The mower's control panel has a four-digit display under a window, and this is the clear piece that covers it. It must let the digits be read in daylight, keep rain out of the electronics and bear a thumb pressed on it.

Origin: on the mower's centre line over the rear axle; −y is forward. The opening in the 3 mm lid runs from x = −33 to 33 and from y = −94 to −77. A printed film 0.125 mm thick is glued over the top, with a window of the same size. The film spans x = ±43, y = −104 to −50. Key holes begin at y = −70. The seat in the lid will follow your outline, so that the film lies flat. Glue is available on both faces. 40,000 pieces a year.

A flat window needs no mould of its own. I cut it from clear polycarbonate sheet on a steel-rule die. The sheet has a clean surface already and doesn't shatter under a thumb.

The piece is 72 × 23 mm, which laps the opening by 3 mm all round. That border takes the glue below, against the lid, and above, against the film, so water has to pass a bonded strip on either face. The front and rear edges lie at y = −97 and −74, under the film and 4 mm short of the key holes.

At 1 mm thick it leaves nearly 2 mm of the lid's wall as a ledge under it. The corners are rounded 4 mm, which suits a bent steel rule.

The part in build123d (millimetres):

```python
"""Display pane."""

import math
from build123d import *

DRAFT = 1.0  # degrees
DISPLAY = (33, -94, -77)
PANE_T = 1


def oblong(x0, x1, y0, y1, radius):
    return [(x1, y0, radius), (x1, y1, radius), (x0, y1, radius), (x0, y0, radius)]


def lean(height, draft=DRAFT):
    return abs(height) * math.tan(math.radians(draft))


def outline(corners, z=0.0, inset=0.0, least=0.3):
    """A wire at height z through corners (x, y, radius), set in by inset; no radius falls under least."""
    spots = [Vector(c[0], c[1], z) for c in corners]
    hand = math.copysign(1, sum(a.cross(b).Z for a, b in zip(spots, spots[1:] + spots[:1])))
    arcs = []
    for k, corner in enumerate(corners):
        come, go = (spots[k] - spots[k - 1]).normalized(), (spots[(k + 1) % len(spots)] - spots[k]).normalized()
        turn = math.atan2(come.cross(go).Z, come.dot(go))
        inward = Vector(-come.Y - go.Y, come.X + go.X) * (hand / (1 + come.dot(go)))
        tip = spots[k] + inward * inset
        reach = max(corner[2] - inset * hand * math.copysign(1, turn), least) * abs(math.tan(turn / 2))
        arcs.append((tip - come * reach, come, tip + go * reach) if corner[2] else (tip, None, tip))
    edges = []
    for (start, way, end), following in zip(arcs, arcs[1:] + arcs[:1]):
        edges += [Edge.make_tangent_arc(start, way, end)] if way else []
        edges.append(Edge.make_line(end, following[0]))
    return Wire(edges)


def pad(corners, z0, z1, inset=0.0, draft=DRAFT, least=0.3):
    """An outline drawn from z0 to z1, narrowing by the draft."""
    if not draft:
        return Solid.extrude(Face(outline(corners, z0, inset, least)), (0, 0, z1 - z0))
    return Solid.make_loft([outline(corners, z0, inset, least), outline(corners, z1, inset + lean(z1 - z0, draft), least)], ruled=True)


PANE_PLAN = oblong(-DISPLAY[0] - 3, DISPLAY[0] + 3, DISPLAY[1] - 3, DISPLAY[2] + 3, 4)

with BuildPart() as pane:
    add(pad(PANE_PLAN, 0, PANE_T, 0, 0))

result = pane.part
```
